On an unmanned helicopter's gearbox, this part holds the upper mast bearing and guides the swashplate; heights count from the underside of the gearbox lid, which is 10 mm thick, with a 72 mm bore and six M6 threads on an 88 mm circle. The bearing, 35 x 62 x 14, has its lower face at 124 and passes on 2.06 kN of rotor lift upward and up to 1.9 kN sideways, while the 35 mm mast turns inside. A steel ball with a 45 mm bore, 32 long, slides 23 mm each way about height 250, and servos on the lid leave a radius of 41 mm free up to height 100; 20 are needed a year.

Everything here is round about one axis, so the tower is turned from 6061 bar, with the bearing seat and the guide true to each other.

The lift decides how it is held. A 104 mm flange, 8 mm thick, sits under the lid, so the rotor pulls it against the lid and not on the six screws. The bearing's outer ring pushes up against a shoulder inside the tower.

The body is 70 mm outside and 63 inside. The side load acts 121 mm above the lid: 1.9 kN x 121 mm = 230 N m, which is 20 MPa on 11,580 mm³.

Above the bearing the tower narrows to a neck of 44.96 mm for the sliding ball, with a 37 mm bore that clears the mast by 1 mm. It ends at height 292, 3 mm above the ball's highest place. Bare aluminium can gall under a steel ball and jam it, and the control of the rotor with it, so the neck is hard-anodised 0.05 mm thick. The layer adds 0.05 mm to the diameter: the neck is turned to 44.91 mm first, and the model has its finished size. All else is masked, since the same layer would make the bearing seat 0.05 mm too tight. The layer wears too, so the neck needs regular inspection, and the tower is replaced once bare metal shows.

CAD program (FreeCAD, mm):

```python
"""Mast tower. Carries the upper mast bearing; the swashplate slides on its neck.

The underside of the gearbox lid lies at z = 790 (LID_Z); z points up.
"""

import math
import FreeCAD as App
import Part
from FreeCAD import Vector

Z = Vector(0, 0, 1)
GUIDE_D = 45
CASE_Z = 674
CASE_H = 116
LID_T = 10
TOWER_D = 72
LID_Z = CASE_Z + CASE_H
CLEAR = {3: 3.4, 4: 4.5, 5: 5.5, 6: 6.6, 8: 9, 10: 11, 12: 13}


def sin(a):
    return math.sin(math.radians(a))


def cos(a):
    return math.cos(math.radians(a))


def ring_of(r, turns, z=0):
    return [Vector(r * cos(a), r * sin(a), z) for a in turns]


def corners(profile):
    """A turned profile of (radius, z); a third number is the chamfer at that corner."""
    out = []
    for before, here, after in zip(profile[-1:] + profile, profile, profile[1:] + profile):
        for to in (before, after) if len(here) > 2 else (here,):
            share = here[2] / math.dist(here[:2], to[:2]) if to is not here else 0
            out.append((here[0] + (to[0] - here[0]) * share, here[1] + (to[1] - here[1]) * share))
    return out


def spin(profile):
    points = [Vector(r, 0, z) for r, z in corners(profile)]
    return Part.Face(Part.makePolygon(points + points[:1])).revolve(Vector(0, 0, 0), Z, 360)


def drill(at, d, depth):
    return Part.makeCylinder(d / 2, depth + 1, at - Z, Z)


TOWER_BEARING_Z = 914
MAST_SEAT = 61.98
TOWER_SCREW_R = 44
TOWER_TURNS = range(0, 360, 60)
GUIDE_TOP, TOWER_TOP = 1082, TOWER_BEARING_Z + 22
# The neck is drawn at its finished 44.96: turned to 44.91, then hard-anodised 0.05 thick, with all else masked
TOWER = [(31.5, LID_Z - 8, 0.5), (52, LID_Z - 8, 0.5), (52, LID_Z), (TOWER_D / 2 - 0.02, LID_Z), (TOWER_D / 2 - 0.02, LID_Z + LID_T), (TOWER_D / 2 - 1, LID_Z + LID_T + 3), (TOWER_D / 2 - 1, TOWER_TOP, 4),
         (GUIDE_D / 2 + 2, TOWER_TOP), (GUIDE_D / 2 - 0.02, TOWER_TOP + 2), (GUIDE_D / 2 - 0.02, GUIDE_TOP, 1), (18.5, GUIDE_TOP, 0.5), (18.5, TOWER_BEARING_Z + 17), (26, TOWER_BEARING_Z + 17), (26, TOWER_BEARING_Z + 14),
         (MAST_SEAT / 2, TOWER_BEARING_Z + 14), (MAST_SEAT / 2, TOWER_BEARING_Z - 1), (31.5, TOWER_BEARING_Z - 3)]
TOWER_HOLES = [drill(p, CLEAR[6], 9) for p in ring_of(TOWER_SCREW_R, TOWER_TURNS, LID_Z - 8)]

result = spin(TOWER).cut(TOWER_HOLES)
Part.show(result)
```
